- One long, bent leg of a jumping spider figure, seen from a few metres and touched when it is posed.
- All points are (out, up) in mm from the root, in one upright plane.
- Core: a 4 mm zinc-plated steel wire along the outward axis from (-15, 0), with corners at (26, 0), (140, 35), (154, 12) and (173, -64). The figure's spine grips the 15 mm behind the root. It ends in the foot near (158, -137). The leg is formed round it, and the wire must stay centred meanwhile.
- Body: the root sits in a notch 19.2 mm wide.
- Floor: 255 mm below the root at rest.
- Load: its own inertia in the jump, and bending by hand.
- It must be light and stand water mist.
- Yearly quantity: 100.

Light weight and bending by hand both point to flexible foam with its own skin, moulded round the wire.

The shape follows the wire's corners with a ball at each joint. The thigh swells to 22 mm, and the foot tapers to 4 mm at its tip, 176 mm below the root. Near the wire's end the foot is still about 11 mm thick, which leaves some 3 mm of foam round the steel.

At the hip, two raised rings reach 18.6 mm across and pass into the 19.2 mm notch. One shallow crease above the knee and two below the kneecap mark the joints. They are 0.6 mm deep, so they hardly weaken the skin where it bends.

The free end of the wire would sag in the mould. Two stay pins hold it 5 mm from its end, and leave a 2 mm hole on each side of the foot.

The part in CadQuery (millimetres):

```python
"""Right leg 3, with its root at the origin, x out and y up."""

import cadquery as cq

WIRE = 4
WIRE_BEND = 8
WIRE_GRIP = 15
FOOT_WIRE = (0.44, 0.6)  # the wire's last corners, as shares of the foot
STAY_D, STAY_AT = 2, 5  # the mould's two stay pins centre the wire this far from its end, and leave their holes
COXA_R = 9
FEMUR_R, KNEE_R, ANKLE_R = 11, 10, 7.5
FOOT_RADII = (6.9, 6.6, 6.1, 4.4, 2)  # from ankle to tip; full enough for 3 mm of foam round the wire
CREASE_R, CREASE_DEPTH, FEMUR_CREASE, SHIN_CREASES = 1.6, 0.6, 17, (8, 13)  # one crease above each knee, two below its kneecap
LEG = ((0, 0), (26, 0), (140, 35), (154, 12), (173, -64), (160, -146), (128, -176))


def horn(path, radii):
    """A round, tapering solid along a flat path; the radii are spread evenly along it."""
    steps = 12
    sections = []
    for i in range(steps + 1):
        t = i / steps * (len(radii) - 1)
        k = min(int(t), len(radii) - 2)
        size = radii[k] + (radii[k + 1] - radii[k]) * (t - k)
        plane = cq.Plane(origin=path.positionAt(i / steps), xDir=(0, 0, 1), normal=path.tangentAt(i / steps))
        sections.append(cq.Workplane(plane).circle(size).val())
    return cq.Solid.makeLoft(sections)


def segment(a, b, r0, belly, r1, creases=()):
    """One joint of a leg, slightly swollen; its creases are measured from a, or back from b."""
    length = (b - a).Length
    outline = (
        cq.Workplane("XY")
        .lineTo(r0, 0)
        .spline([(belly, length / 2), (r1, length)], includeCurrent=True)
        .lineTo(0, length)
        .close()
        .val()
    )
    side = cq.Edge.makeSpline([cq.Vector(r0, 0), cq.Vector(belly, length / 2), cq.Vector(r1, length)])
    profile = cq.Sketch().face(outline)
    for s in creases:
        p = side.positionAt(s / length % 1)
        profile = profile.push([(p.x + CREASE_R - CREASE_DEPTH, p.y)]).circle(CREASE_R, mode="s")
    # local y runs from a to b
    plane = cq.Plane(origin=a, xDir=(0, 0, 1), normal=cq.Vector(0, 0, 1).cross(b - a))
    return cq.Workplane(plane).placeSketch(profile).revolve(360, (0, 0), (0, 1))


root, hip, knee, cap, ankle, bow, tip = (cq.Vector(*p) for p in LEG)
foot_path = cq.Edge.makeBezier([ankle, bow, bow, tip])

# The wire's ends and corners; it runs on into the foot, whose tip is soft.
wire_corners = [
    cq.Vector(-WIRE_GRIP, 0), hip, knee, cap, ankle,
    *(foot_path.positionAt(share) for share in FOOT_WIRE),
]
leg_wire = (
    cq.Workplane("YZ", origin=(-WIRE_GRIP, 0, 0))
    .circle(WIRE / 2)
    .sweep(cq.Wire.makePolygon(wire_corners).fillet(WIRE_BEND), transition="transformed")
)

leg_body = (
    segment(root, hip, COXA_R - 0.6, COXA_R - 0.5, COXA_R - 0.3)
    .union(segment(hip, knee, COXA_R, FEMUR_R, KNEE_R - 0.5, [-FEMUR_CREASE]))
    .union(segment(knee, cap, KNEE_R - 0.3, KNEE_R - 0.1, KNEE_R - 1))
    .union(segment(cap, ankle, KNEE_R - 0.8, KNEE_R - 0.7, ANKLE_R - 0.4, SHIN_CREASES))
    .union(horn(foot_path, FOOT_RADII))
)
for node, r in ((hip, COXA_R + 1), (knee, KNEE_R + 0.5), (cap, KNEE_R), (ankle, ANKLE_R + 0.4)):
    leg_body = leg_body.union(cq.Workplane("XY", origin=node.toTuple()).sphere(r))
for x in (10, 15):
    leg_body = leg_body.union(
        cq.Solid.makeTorus(COXA_R - 1.7, 2, cq.Vector(hip.x - x, 0, 0), cq.Vector(1, 0, 0))
    )

corner, end = wire_corners[-2:]
stay = end + (corner - end).normalized() * STAY_AT
stay_hole = cq.Workplane("XY", origin=stay.toTuple()).circle(STAY_D / 2).extrude(2 * FEMUR_R, both=True)

result = leg_body.cut(stay_hole).cut(leg_wire)
```
